A robot's parcel locker is welded from two pieces. Yours closes the front, top and back; 1,000 a year.

The other piece brings the floor and both end walls. Seen from the locker's underside as datum, its end walls are 295 mm apart over the outside, 172.8 mm deep and 182.9 mm high, with their upper corners rounded to 1.5 mm. A lip along its front edge rises 45 mm, and your front must continue flush above it. Outside depth is 175 mm.

The door closes the end on the robot's right. Its two hinges are fixed to your back face with 3.2 mm blind rivets, 7.25 mm from that end, at heights of 27, 53, 131 and 157 mm. The door weighs 0.4 kg with its centre 92 mm from the hinge line. Parcels load only the floor. The locker is painted white and stands in public view.

The load is only the door: 4 N × 92 mm = 0.37 N m, or about 3.5 N at each hinge. So 1 mm sheet is enough, and DC01 folds and welds cleanly under white powder coat.

One strip, 295 mm wide, laser cut and bent twice, makes all three sides without a seam on top. The bends have a 1.5 mm inner radius. Inside it is 173 mm deep and 183 high, so the floor piece slides in with 0.1 mm to spare at front, back and top, close enough to weld without filler gaps.

The back leg reaches right down to the underside, 184 mm. The front leg stops 45.1 mm above it, which leaves a 0.1 mm butt joint with the lip in the same plane. Four 3.3 mm holes for the hinge rivets are cut in the flat sheet.

The model, in CadQuery:

```python
"""Locker hood. Its origin is the locker's middle, 92 mm above the underside; the front faces -y, the door's end -x."""

import cadquery as cq

SEAM = 0.5
LOCKER_X, LOCKER_Y, LOCKER_Z, LOCKER_T, LOCKER_R = 155, (15, 190), (440, 624), 1, 1.5
LOCKER_D, LOCKER_H = LOCKER_Y[1] - LOCKER_Y[0], LOCKER_Z[1] - LOCKER_Z[0]
DOOR_DEPTH = 14.5
LOCKER_LIP = 45  # of the floor, welded to the hood's front leg
LOCKER_W = 2 * LOCKER_X - DOOR_DEPTH - SEAM
HINGE_Z = (-52, 52)
HINGE_HOLES = (15, 26)
RIVET_HOLE = 3.3


def grid(size, at=(0, 0)):
    """The four corners of a rectangle of that size."""
    return [(at[0] + i * size[0] / 2, at[1] + j * size[1] / 2) for i in (-1, 1) for j in (-1, 1)]


LOCKER_MID = (LOCKER_X - LOCKER_W / 2, sum(LOCKER_Y) / 2, sum(LOCKER_Z) / 2)
HINGE_X = LOCKER_X - LOCKER_W - SEAM / 2
RIVETS = [p for z in HINGE_Z for p in grid(HINGE_HOLES, (HINGE_X, LOCKER_MID[2] + z))]

inside = (
    cq.Workplane("XY")
    .box(LOCKER_W, LOCKER_D - 2 * LOCKER_T, LOCKER_H)
    .faces(">Z").edges("|X").fillet(LOCKER_R)
    .translate((0, 0, -LOCKER_T))
)
below_front_leg = (
    cq.Workplane("XY")
    .box(LOCKER_W, LOCKER_D / 2, LOCKER_LIP + 0.1, centered=(True, False, False))
    .translate((0, -LOCKER_D / 2, -LOCKER_H / 2))
)
rivet_holes = (
    cq.Workplane("XZ")
    .pushPoints([(x - LOCKER_MID[0], z - LOCKER_MID[2]) for x, z in RIVETS if x > HINGE_X])
    .circle(RIVET_HOLE / 2)
    .extrude(-LOCKER_D)
)

hood = (
    cq.Workplane("XY")
    .box(LOCKER_W, LOCKER_D, LOCKER_H)
    .faces(">Z").edges("|X").fillet(LOCKER_R + LOCKER_T)
    .cut(inside)
    .cut(below_front_leg)
    .cut(rivet_holes)
)

result = hood
```
